- Carries the lid lock of a benchtop centrifuge: latch, solenoid and two switches, set before the housing goes on.
- Datum, in mm: x along the lock, y above the bench, z outward from the latch's mid-plane.
- Base: top at y 15, 4.5 mm holes at x -14 and 3, z -4, screwed from below.
- Latch: turns on an M4 shoulder screw at (-2.5, 66). Its tail, underside at y 62, needs a stop near x 8.
- Solenoid: face at z 6.5, M3 threads at (-34.5, 28) and (-24.5, 43).
- Switches: faces at z 6.5, M3 screws at (-2, 86.9) and (20.2, 76.6), and at (21.8, 57.9) and (44, 47.6). Each needs ±1.5 of height setting.
- A circuit board lies beyond the line x - z = 29.7; keep its plugs free up to y 35.
- Emergency release: its guide, 7.1 mm in diameter, stands on the base at x 15, z 0 and reaches y 37. A rod goes up through it to the latch's tail; keep both free.
- Load: the locked lid pulls the latch up with 120 N.
- 4,000 a year.

All lock parts share one flat sheet, so their distances come from a single laser cut. It is 2 mm DC01, bent once and zinc plated.

The foot reaches 20 mm back under the latch. Its two clinch nuts stand either side of the pivot, so the pull falls between them. The latch hangs 7.5 mm from the middle of the sheet, and 120 N bends the lower part with 120 × 7.5 / (46.6 × 2² / 6) = 29 MPa, with a solenoid hole taken off its 50 mm width.

The foot ends at x 11, 0.45 mm short of the release guide, and short of the circuit board. From y 41 up the sheet widens to x 50 to reach the second switch, above the board's plugs.

Four upright slots give the switches their ±1.5 mm. Pivot and solenoid have round holes, so the load-bearing parts can't slip out of place. The pivot hole is tapped M4, and a lock nut behind it backs up the short thread. A standoff pressed in at (8, 59.9) stops the latch's tail.

The part in CadQuery (millimetres):

```python
"""Lock frame. x and y are as in the brief; z = 0 is the sheet's outer face, 8.5 mm outward from the latch's mid-plane."""

import math

import cadquery as cq

FLOOR, PLATE_T, SHEET_T, BEND_R = 12, 3, 2, 2
BASE_TOP = FLOOR + PLATE_T
STRIKER_TIP = 91
PIVOT = (-2.5, 66)
ARM = 27
TAIL_LOW = 62
PLUNGER_AT = (PIVOT[0] - ARM, PIVOT[1])
STOP_AT = (8, TAIL_LOW - 2.1)
FRAME_Z, FRAME_SPAN, FRAME_FOOT, FRAME_NUTS = 6.5, (-39, 11), 20, ((-14, -4), (3, -4))
SOLENOID_SCREWS = ((PLUNGER_AT[0] - 5, 28), (PLUNGER_AT[0] + 5, 43))
BUTTONS = ((1.2, STRIKER_TIP), (25, TAIL_LOW))
SWITCH_SETTING = 1.5
SWITCH_HOLES = ((-3.2, -4.1), (19, -14.4))
SWITCH_SCREWS = [(x + u, y + v) for x, y in BUTTONS for u, v in SWITCH_HOLES]
CLEAR_3 = 3.4
CLINCH_3 = 4.2
CLINCH_4 = 5.4


def flange(x0, x1, y, length, way):
    """A right-angle bend at the edge y of a sheet that lies on z = 0, and the flange that rises from it."""
    outer = SHEET_T + BEND_R
    k = math.sqrt(0.5)
    return (
        cq.Workplane("YZ", origin=(x0, 0, 0))
        .moveTo(y, 0)
        .threePointArc((y + way * outer * k, outer - outer * k), (y + way * outer, outer))
        .lineTo(y + way * outer, length)
        .lineTo(y + way * BEND_R, length)
        .lineTo(y + way * BEND_R, outer)
        .threePointArc((y + way * BEND_R * k, outer - BEND_R * k), (y, SHEET_T))
        .close()
        .extrude(x1 - x0)
    )


REAR_LOW = BASE_TOP + SHEET_T + BEND_R

left, right = FRAME_SPAN
part = (
    cq.Workplane("XY")
    .polyline([(left, REAR_LOW), (right, REAR_LOW), (right, 41), (50, 41), (50, 58), (27, 72), (27, 94), (-9, 94), (left, 54)])
    .close()
    .extrude(-SHEET_T)
    .edges("|Z")
    .filter(lambda e: e.Center().y > 40)
    .fillet(4)
)

for places, d in (([STOP_AT], CLINCH_3), (SOLENOID_SCREWS, CLEAR_3), ([PIVOT], 4)):
    part = part.faces(">Z").workplane(origin=(0, 0, 0)).pushPoints(places).hole(d)

part = (
    part.faces(">Z")
    .workplane(origin=(0, 0, 0))
    .pushPoints(SWITCH_SCREWS)
    .slot2D(2 * SWITCH_SETTING + CLEAR_3, CLEAR_3, 90)
    .cutThruAll()
)

part = part.union(flange(left, right, REAR_LOW, FRAME_FOOT, -1).mirror("XY"))

nut_holes = (
    cq.Workplane("XZ", origin=(0, BASE_TOP, 0))
    .pushPoints([(x, z - FRAME_Z - SHEET_T) for x, z in FRAME_NUTS])
    .circle(CLINCH_4 / 2)
    .extrude(3 * SHEET_T, both=True)
)

result = part.cut(nut_holes)
```
